Two of these enclose a ring core, one from each end, and insulate it from the winding. The core is 61 mm outside, 48 mm bore and 27 mm wide, with square edges. It is annealed steel and loses accuracy if it is squeezed.

Enamelled copper wire, 1.25 mm thick, is then wound tightly round core and caps; it binds them together, so they need no other fastening. The wire must not be nicked at the corners. With the caps on, the ring may measure at most 64 mm outside, at least 45 mm in the bore and at most 29 mm in width, or the finished coil won't fit. The plastic must be V0 and live beside a bar at 80 °C. We need 200,000 a year, and both ends should use the same part.

The cap is a ring-shaped channel, and two identical ones face each other over the core, so one tool makes both. Flame-retardant PA6 is tough enough for a thin skirt under tight wire, and it injection moulds well at 0.8 mm.

The core lies on the channel's floor with 0.3 mm of play at each side. The radius in the channel's corners is only 0.2, which ends 0.1 short of a centred core's square edges; 0.4 would reach 0.1 under them and hold even a centred core 0.011 off the floor. A core more than 0.1 off centre would still ride up on the radius, so a jig centres it as the caps go on. The wall is 0.64 thick across these corners, a short neck that PA6 still fills. The skirts carry the wire's sideways pull, so it doesn't reach the annealed steel. Along the axis the floors do press on the core, but over its whole end faces. The skirts lean out by 0.7 degrees so that the part leaves the mould, and the play grows to about 0.46 at the rim.

Each cap is 13.9 high. Two of them leave a gap of 0.8 at mid-width, so the rims never meet before the core seats, and a 1.25 mm wire can't drop into it. The outer corners are rounded to 1.4 to protect the enamel. The capped ring is about 63.5 outside and 28.6 wide.

The part in FreeCAD (millimetres):

```python
"""Core cap. A ring-shaped channel, open toward +z; z = 0 is the face that the core lies on."""

from math import radians, tan
import FreeCAD as App
import Part
from FreeCAD import Vector

CAP_DRAFT = 0.7
CORE_OD, CORE_ID, CORE_W = 61, 48, 27
CAP_T, CAP_PLAY, CAP_GAP, CAP_R, CAP_INNER_R = 0.8, 0.3, 0.8, 1.4, 0.2  # the play keeps strain off the core; the inner radius stays within it
CAP_H = (CORE_W - CAP_GAP) / 2 + CAP_T
CAP_SIDE = CAP_PLAY + CAP_T + CAP_H * tan(radians(CAP_DRAFT))

middle, build = (CORE_OD + CORE_ID) / 4, (CORE_OD - CORE_ID) / 2


def drafted_ring(width, z, radius):
    """A ring of height CAP_H from z up, width wide at its top, with its bottom edges rounded."""
    top = width / 2
    bottom = top - CAP_H * tan(radians(CAP_DRAFT))
    base = Vector(0, 0, z)
    outer = Part.makeCone(middle + bottom, middle + top, CAP_H, base)
    inner = Part.makeCone(middle - bottom, middle - top, CAP_H, base)
    ring = outer.cut(inner)
    return ring.makeFillet(radius, [e for e in ring.Edges if abs(e.CenterOfMass.z - z) < 1e-4])


cap = drafted_ring(build + 2 * CAP_SIDE, -CAP_T, CAP_R)
channel = drafted_ring(build + 2 * (CAP_SIDE - CAP_T), 0, CAP_INNER_R)

result = cap.cut(channel)
Part.show(result)
```
